The collection hatch in a vending machine's door has a frame through the door's thickness. This part is its sill and, turned over, its head. Measure from the hatch's centre, and y back from the door's front.

- Two flat side cheeks, inner faces 405 apart, reach 118 above and below the centre. This part joins them.
- The face toward the opening lies 96 from the centre. The flap sweeps to 90.
- M4 studs stand on the back of the door's front, whose surface is at y 2.4 there: 160 to each side, 109 from the centre.
- The door's inner cover is at y 62, and the pocket round the frame ends 121 from the centre.
- The sill carries a glued rubber stop, the head a glued brush. Buyers' wrists rest on the sill.
- 600 a year.

Sill and head have the same interfaces, so one part serves as both, turned by 180 degrees. It is a 1.2 mm DC01 sheet, 405 mm long, with its smooth side toward the opening and three flanges turned away from it. Rubber stop and brush meet only the flat face, which leaves 6 mm to the flap's sweep. Wrists also reach the sill's free rear edge at y 61, where a raw cut edge could scratch or cut them. So this edge is deburred while the blank is flat, and its corner toward the opening is rounded to 0.5 mm. The cheeks' rear edges and the openings in the door's front and the inner cover are cut edges within reach too. Their designers are asked to deburr them and round their corners, to 0.5 mm toward the opening on the cheeks, to 0.5 mm on both sides of the 1.2 mm front, and to 0.3 mm on both sides of the 0.8 mm cover.

Each flange is 22 mm high, so it ends level with the cheeks at 118 mm and 3 mm inside the pocket. The front flange lies against the door's front and has two 4.8 mm holes for the studs. The end flanges give an area to weld to the cheeks. The front flange also stiffens the sheet along its length.

The sheet runs from y 2.4 to 61, 1 mm short of the inner cover. After welding, the frame is powder-coated as a unit.

The part in FreeCAD (millimetres):

```python
"""Port rail, drawn as the hatch's head, with z up from the hatch's centre and y back from the door's front.
Turned by 180 degrees about y, it is the sill."""

import math

import FreeCAD as App
import Part
from FreeCAD import Vector

CLEAR = 4.8
DOOR_T = 1.2
STUD_Y = 2 * DOOR_T  # back of the stud plates, which keep the door faces unmarked
DOOR_BACK = 62
PORT_W = 405
TUNNEL = 96  # half the clear height inside the hatch's frame
BACK = Vector(0, 1, 0)


def holes(shape, d, points, way, reach=6):
    """Holes through the walls that lie within reach of the points."""
    return shape.cut([Part.makeCylinder(d / 2, 2 * reach, p - way * reach, way) for p in points])


def flange(start, end, out, up, t, high):
    """An edge flange on the outside corner line start-end; the inside radius is one thickness."""
    setback = 2 * t

    def at(u, v):
        return start + out * u + up * v

    def bend(r):
        """The quarter arc of radius r, from the flat to the flange."""
        s = r * math.sqrt(0.5)
        return Part.Arc(
            at(-setback, setback - r),
            at(-setback + s, setback - s),
            at(-setback + r, setback),
        ).toShape()

    wire = Part.Wire([
        bend(setback),
        Part.LineSegment(at(0, setback), at(0, high)).toShape(),
        Part.LineSegment(at(0, high), at(-t, high)).toShape(),
        Part.LineSegment(at(-t, high), at(-t, setback)).toShape(),
        bend(t),
        Part.LineSegment(at(-setback, t), at(-setback, 0)).toShape(),
    ])
    return Part.Face(wire).extrude(end - start)


PORT_STUDS = [Vector(x, DOOR_T, (2 * TUNNEL + 26) / 2) for x in (-320 / 2, 320 / 2)]

# The flat stops short of the flanged edges by the bends' setback
setback = 2 * DOOR_T
side, rear = PORT_W / 2, DOOR_BACK - 1
x, y = side - setback, STUD_Y + setback
up = Vector(0, 0, 1)

flat = Part.makeBox(2 * x, rear - y, DOOR_T, Vector(-x, y, TUNNEL))
left = flange(Vector(-side, y, TUNNEL), Vector(-side, rear, TUNNEL), Vector(-1, 0, 0), up, DOOR_T, 22)
right = flange(Vector(side, y, TUNNEL), Vector(side, rear, TUNNEL), Vector(1, 0, 0), up, DOOR_T, 22)
front = flange(Vector(-x, STUD_Y, TUNNEL), Vector(x, STUD_Y, TUNNEL), Vector(0, -1, 0), up, DOOR_T, 22)

part = flat.multiFuse([left, right, front]).removeSplitter()
part = holes(part, CLEAR, PORT_STUDS, BACK)

# the free rear edge, which wrists reach on the sill
rear_edge = [
    e for e in part.Edges
    if abs(e.CenterOfMass.y - rear) < 0.01 and abs(e.CenterOfMass.z - TUNNEL) < 0.01
]
part = part.makeFillet(0.5, rear_edge)

result = part
Part.show(result)
```
